- Bearing for the slow pivots of a spray boom's arm, moved a few times an hour through 100 degrees.
- It turns on a fixed stainless sleeve, 12 across.
- It sits in a 15 hole, either in the 1.5 wall of an aluminium tube or in a 3 mm aluminium strip. Datum: the face of that wall or strip which looks at the neighbouring bar.
- The tube is 22.2 high and lies between two bars 25.4 apart, with a bush at top and bottom. The strip's face is 1.5 from its bar. Metal must not rub on metal.
- Load: up to 2.5 kN radial in the strip, and about half of that in each wall of the tube, for a moment when the boom snags high up.
- Water, spray chemicals and grit; nobody will grease it.
- 1,440 a year, 24 per machine.

It has to run dry and wet without grease. Bronze would want oil, and nylon swells in water and could seize on the sleeve. Phenolic laminate swells less and stands the sprays. The 12.2 mm bore has 0.2 mm of play on the sleeve before the bush is pressed in; the press fit closes it by about 0.09 mm, which leaves about 0.1 mm. Swelling by 1% would take up some 0.04 mm of that, so the bush still turns freely.

A flange keeps the metal parts apart. It is 1.3 mm thick: two of them on the tube make 24.8 mm in the 25.4 mm gap, and one under the strip leaves 0.2 mm. At 20 mm across, it covers the edge of the hole.

The body is 3 mm long, so one bush suits both the strip and the thin tube wall. It is 15.09 mm across for a press fit, with a 0.4 mm chamfer to start it. In the strip, 2.5 kN on 15 × 2.6 mm is 64 MPa, which the laminate takes for a moment.

It is turned and reamed from rod, which needs no mould.

The part in FreeCAD (millimetres):

```python
"""Pivot bush."""

import FreeCAD as App
import Part
from FreeCAD import Vector

BUSH_D = 15
BUSH_BORE = 12.2
BUSH_FLANGE = 20
BUSH_FLANGE_T = 1.3
BUSH_LENGTH = 3


def section(points):
    """A closed outline; in the XZ plane the points are (radius, z) for a revolve."""
    corners = [Vector(r, 0, z) for r, z in points]
    return Part.Face(Part.makePolygon(corners + corners[:1]))


BUSH_SEAT = BUSH_D + 0.09
BUSH_PROFILE = [(BUSH_FLANGE / 2, -BUSH_FLANGE_T), (BUSH_FLANGE / 2, 0), (BUSH_SEAT / 2, 0), (BUSH_SEAT / 2, BUSH_LENGTH - 0.4), (BUSH_SEAT / 2 - 0.4, BUSH_LENGTH)]
profile = BUSH_PROFILE
bore = BUSH_BORE

piece = section([(bore / 2, profile[0][1]), *profile, (bore / 2, profile[-1][1])]).revolve(Vector(0, 0, 0), Vector(0, 0, 1), 360)

result = piece
Part.show(result)
```
